The servo that swings a robot arm sideways stands in a two-part shell, of which this is the right half, seen looking outward. From the servo's output axis at mid-height (x outward, y left, z up), the case fills x -9 to 26.8, y ±9.8 and z ±11.75 mm with 4 mm corners at its inner end, the left half meets this one at y 0 with M2 screws at x -12.4 and 32.5, and an aluminium plate, 18 mm high, 2 mm thick and round-ended, lies from y -15 to -17 with four M2 screws on a 9 mm square round an 8 mm hole at x 10; the neighbouring link comes to x -17.5, and a 20 mm wide springy strip turns underneath with its top at z -15 and can bend up by 1.1 mm at 29 mm from the axis. The servo stalls at 0.64 N m, and ten halves are needed a year for indoor use.

The half must grip a smooth case and give the plate a firm seat. It is printed in ABS on its outer face with the pocket up, so the clamping faces are top faces. The plate's seat then prints over support and is scraped flat.

It meets the left half only at the end wall and lug beyond the case. From there to the nose it stands 0.2 mm back, so the nose screw squeezes the case and the lug screw bends nothing. Small ribs overlap the case by 0.1 mm along its length and height.

The plate lies flush in a recess 2 mm deep, and a 7.7 mm boss fills its hole and places it. Behind the seat, 5.2 mm of plastic takes four heat-set M2 inserts 4 mm long.

Over the case's outer part the shell is 29 mm high, which leaves 0.5 mm above the strip. The underside rises by 1.1 mm toward its end, so a loaded strip has 1.6 mm there. The nose ends at x -15.5, 2 mm from the neighbour.

CAD program (CadQuery, mm):

```python
"""Right yaw housing."""

import cadquery as cq

LINK = 36
LEAD_IN = 0.4
M2_CLEAR = 2.2
LONG_INSERT = (2, 3, 4)
SERVO_L, SERVO_W, SERVO_H, SERVO_NOSE, SERVO_CORNER = 35.8, 19.6, 23.5, 9, 4
HORN_FACE = 15
HORN_HUB_D = 7.7
HORN_SQUARE = 9
POCKET_PLAY, CLAMP_GAP = 0.2, 0.4  # a side, between the ribs; left open between the halves
RIB_R, RIB_CRUSH, RIB_START, RIB_RAMP = 0.8, 0.1, 1, 2
FACE_RIBS_X, END_RIBS_Z = (14, 25), (-8, 8)
SLEEVE_W = 22.5
NOSE_R = 13
NOSE_SEAT = 5
EDGE_R = 0.6
PLATE_CENTRES = 46
PLATE_W = 18
PLATE_T = 2
PLATE_PLAY, PLATE_WINDOW = 0.15, 7  # in its recess; where its tip shows through the flange
YAW_W = 2 * (HORN_FACE + PLATE_T)
YAW_NOSE_X, YAW_SCREW_X, YAW_SINK_D = -2.5, -12.4, 4.4
FLANGE_X0, FLANGE_X1, CAP_END, CAP_W, CAP_H, CAP_CORNER = 12, 19, 29, 24, 29, 1.5
CAP_RELIEF = 1.1  # the underside rises by this much, so that the loaded strip can bend
LUG_X, LUG_R, LUG_W, LUG_BLEND = 32.5, 3.5, 4.8, 1.5
HORN_HOLES = [(x * HORN_SQUARE / 2, y * HORN_SQUARE / 2) for x in (-1, 1) for y in (-1, 1)]


def servo_outline(play=0):
    """The servo case seen along its output."""
    return (
        cq.Sketch()
        .push([(SERVO_L / 2 - SERVO_NOSE, 0)])
        .rect(SERVO_L + 2 * play, SERVO_W)
        .reset()
        .vertices("<X")
        .fillet(SERVO_CORNER)
    )


def servo_pocket():
    """The room for a servo, in its axes: the case's width, and its length and height between crush ribs."""
    back = RIB_R - RIB_CRUSH
    ribs = [(x, s * (SERVO_H / 2 + back)) for x in FACE_RIBS_X for s in (-1, 1)]
    ribs += [(x, z) for x in (-SERVO_NOSE - back, SERVO_L - SERVO_NOSE + back) for z in END_RIBS_Z]
    height = SERVO_H + 2 * POCKET_PLAY
    pocket = (
        cq.Workplane(origin=(0, 0, -height / 2))
        .placeSketch(servo_outline(POCKET_PLAY))
        .extrude(height)
    )
    ramp_end = RIB_START + RIB_RAMP
    rib_end = ramp_end + SERVO_W / 2
    rib = (
        cq.Workplane()
        .polyline([(0, RIB_START), (RIB_R / 2, RIB_START), (RIB_R, ramp_end), (RIB_R, rib_end), (0, rib_end)])
        .close()
        .revolve(360, (0, 0, 0), (0, 1, 0))
    )
    for x, z in ribs:
        pocket = pocket.cut(rib.translate((x, 0, z)))
        pocket = pocket.cut(rib.mirror("XZ").translate((x, 0, z)))
    return pocket


plate_end, heel = PLATE_CENTRES - LINK, SERVO_L - SERVO_NOSE + POCKET_PLAY
flare = YAW_W / 2 - NOSE_R
pocket = servo_pocket()

cap = (
    cq.Workplane(origin=(0, 0, -CAP_H / 2))
    .polyline([
        (FLANGE_X0, -YAW_W / 2), (FLANGE_X1, -YAW_W / 2), (FLANGE_X1, -CAP_W / 2), (CAP_END, -CAP_W / 2),
        (CAP_END, CAP_W / 2), (FLANGE_X1, CAP_W / 2), (FLANGE_X1, YAW_W / 2), (FLANGE_X0, YAW_W / 2),
    ])
    .close()
    .extrude(CAP_H)
    .edges("|Z")
    .edges(cq.selectors.BoxSelector((FLANGE_X0 + 1, -CAP_W / 2 - 1, -1), (CAP_END + 1, CAP_W / 2 + 1, 1)))
    .fillet(CAP_CORNER)
    .faces(">Z")
    .edges("not <X")
    .fillet(EDGE_R)
)
relief = (
    cq.Workplane("XZ", origin=(0, YAW_W / 2, 0))
    .polyline([(FLANGE_X0, -CAP_H / 2), (CAP_END, -CAP_H / 2), (CAP_END, CAP_RELIEF - CAP_H / 2)])
    .close()
    .extrude(YAW_W)
)

# sleeve round the servo's nose
sleeve = (
    cq.Workplane(origin=(0, 0, -SLEEVE_W / 2))
    .moveTo(YAW_NOSE_X, NOSE_R)
    .threePointArc((YAW_NOSE_X - NOSE_R, 0), (YAW_NOSE_X, -NOSE_R))
    .lineTo(YAW_NOSE_X + flare, -YAW_W / 2)
    .lineTo(FLANGE_X0, -YAW_W / 2)
    .lineTo(FLANGE_X0, YAW_W / 2)
    .lineTo(YAW_NOSE_X + flare, YAW_W / 2)
    .close()
    .extrude(SLEEVE_W)
)

# lug
lug = (
    cq.Workplane("XZ", origin=(0, LUG_W / 2, 0))
    .moveTo(CAP_END, -LUG_R)
    .lineTo(LUG_X, -LUG_R)
    .threePointArc((LUG_X + LUG_R, 0), (LUG_X, LUG_R))
    .lineTo(CAP_END, LUG_R)
    .close()
    .extrude(LUG_W)
)

half = (
    cap.cut(relief)
    .union(sleeve)
    .union(lug)
    .edges("|Y")
    .edges(cq.selectors.BoxSelector((CAP_END - 0.01, -1, -LUG_R - 1), (CAP_END + 0.01, 1, LUG_R + 1)))
    .fillet(LUG_BLEND)
    .cut(pocket)
    .cut(cq.Workplane().box(4 * SERVO_L, YAW_W, 2 * CAP_H, centered=(True, False, True)))
)

# the halves meet at the lug, and stand open from there to the nose screw
half = half.cut(
    cq.Workplane(origin=(heel + LEAD_IN - SERVO_L, 0, 0)).box(2 * SERVO_L, CLAMP_GAP, CAP_H)
)

# lead-in for the servo
lead_in = (
    cq.Workplane("XZ", origin=(heel + LEAD_IN - (SERVO_L - SERVO_NOSE) / 2, -CLAMP_GAP / 2, 0))
    .rect(SERVO_L - SERVO_NOSE, SERVO_H + 2 * (POCKET_PLAY + LEAD_IN))
    .extrude(LEAD_IN, taper=45)
)
half = half.cut(lead_in)

# recess for the side plate, round its locating boss
plate_w = PLATE_W + 2 * PLATE_PLAY
window = (
    cq.Workplane("XZ", origin=(plate_end + PLATE_W / 2, -HORN_FACE, 0))
    .rect(PLATE_W, PLATE_WINDOW)
    .extrude(PLATE_T)
)
boss = cq.Workplane("XZ", origin=(plate_end, -HORN_FACE, 0)).circle(HORN_HUB_D / 2).extrude(PLATE_T)
recess = (
    cq.Workplane("XZ", origin=(plate_end - PLATE_CENTRES / 2, -HORN_FACE, 0))
    .slot2D(PLATE_CENTRES + plate_w, plate_w)
    .extrude(PLATE_T)
    .union(window)
    .cut(boss)
)
half = (
    half.cut(recess)
    .edges(cq.selectors.NearestToPointSelector((plate_end, -YAW_W / 2, 0)))
    .chamfer(LEAD_IN)
)

horn_holes = (
    cq.Workplane("XZ")
    .pushPoints([(plate_end + x, y) for x, y in HORN_HOLES])
    .circle(LONG_INSERT[1] / 2)
    .extrude(YAW_W)
)
screw_holes = (
    cq.Workplane("XZ")
    .pushPoints([(YAW_SCREW_X, 0), (LUG_X, 0)])
    .circle(M2_CLEAR / 2)
    .extrude(YAW_W)
)
screw_sink = (
    cq.Workplane("XZ", origin=(YAW_SCREW_X, -NOSE_SEAT, 0))
    .circle(YAW_SINK_D / 2)
    .extrude(NOSE_R)
)
half = half.cut(horn_holes).cut(screw_holes).cut(screw_sink)

result = half
```
